- Closes the hinged shin pad of an exoskeleton on the inner side of the leg. The wearer undoes it each time he gets out.
- Distances x run forward from the shank's middle line.
- Fixed end: two M4 screws in the pad at x 74 and 92, with 12 mm washers.
- Free end: a cam buckle for 25 mm webbing, 2 mm thick, which runs right through. The buckle spans x 5 to 27.
- The pad, with its screws, is set from 4 mm rearward to 20 mm forward of the position given; the buckle stays.
- When the knee drives at its peak, the shin presses the pad forward with up to 890 N. The hinge is on the other side, so about half comes to this strap.
- Sweat, washing and daily use. 120 a year; left and right legs.

About 450 N has to pass through a strip that the buckle fixes at 25 mm wide and 2 mm thick. At a screw hole (25 − 4.5) × 2 = 41 mm² are left, so the webbing bears 11 MPa, which is light work for woven webbing.

Two 4.5 mm holes, 18 mm apart, match the pad's screws. Beyond the last one lie 12 mm of strap, so its washer is fully covered.

The free end decides the length. At the normal setting the strap runs to x −30, 35 mm past the buckle. With the pad 20 mm forward, 15 mm are still left to grip. That makes 134 mm in all.

It is cut flat from webbing with 4 mm corners, which thread into the buckle more easily than square ones. The holes lie on the middle line, so the strap can be turned over for the other leg.

The model, in build123d:

```python
"""Shin strap."""

import math
from build123d import *

WEBBING_THICK = 2
SHIN_CENTRE = (12, -139, -79)
SHIN_WEBBING = 25
SHIN_STRAP_ENDS = (-30, 104)
SHIN_ANCHORS = [(x, SHIN_CENTRE[1]) for x in (74, 92)]


def outline(corners, z=0):
    """A face through corners (x, y, radius); a radius shrinks where its sides are too short for it."""
    points, count = [Vector(c[0], c[1], z) for c in corners], len(corners)
    sides = [points[(k + 1) % count] - points[k] for k in range(count)]
    turns = [math.radians(sides[k - 1].get_angle(sides[k])) for k in range(count)]
    wanted = [c[2] * math.tan(turn / 2) for c, turn in zip(corners, turns)]
    room = [min(1, 0.98 * sides[k].length / max(wanted[k] + wanted[(k + 1) % count], 1e-9)) for k in range(count)]
    arcs = []
    for k, point in enumerate(points):
        reach, before, after = wanted[k] * min(room[k - 1], room[k]), sides[k - 1].normalized(), sides[k].normalized()
        arcs.append((point - before * reach, point + (after - before).normalized() * reach * math.tan(turns[k] / 4), point + after * reach))
    edges = []
    for k, arc in enumerate(arcs):
        edges += [Edge.make_three_point_arc(*arc)] if wanted[k] else []
        edges.append(Edge.make_line(arc[2], arcs[(k + 1) % count][0]))
    return Face(Wire(edges))


def disc(d, x=0, y=0):
    return Pos(x, y) * Face(Wire.make_circle(d / 2))


def oblong(x0, y0, x1, y1, r=0):
    return outline([(x0, y0, r), (x1, y0, r), (x1, y1, r), (x0, y1, r)])


def pad(sketch, start, end, plane=Plane.XY, mode=Mode.ADD):
    """Extrudes one face or several between two heights over a plane, in the part that is being built."""
    faces = sketch if isinstance(sketch, list) else [sketch]
    extrude([plane.offset(start) * face for face in faces], amount=end - start, dir=plane.z_dir, mode=mode)


def pocket(sketch, start, end, plane=Plane.XY):
    pad(sketch, start, end, plane, Mode.SUBTRACT)


def holes(spots, d, start, end, plane=Plane.XY):
    pocket([disc(d, *spot) for spot in spots], start, end, plane)


y = SHIN_CENTRE[1]
with BuildPart() as strap:
    pad(oblong(SHIN_STRAP_ENDS[0], y - SHIN_WEBBING / 2, SHIN_STRAP_ENDS[1], y + SHIN_WEBBING / 2, 4), 0, WEBBING_THICK)
    holes(SHIN_ANCHORS, 4.5, 0, WEBBING_THICK)

result = strap.part
```
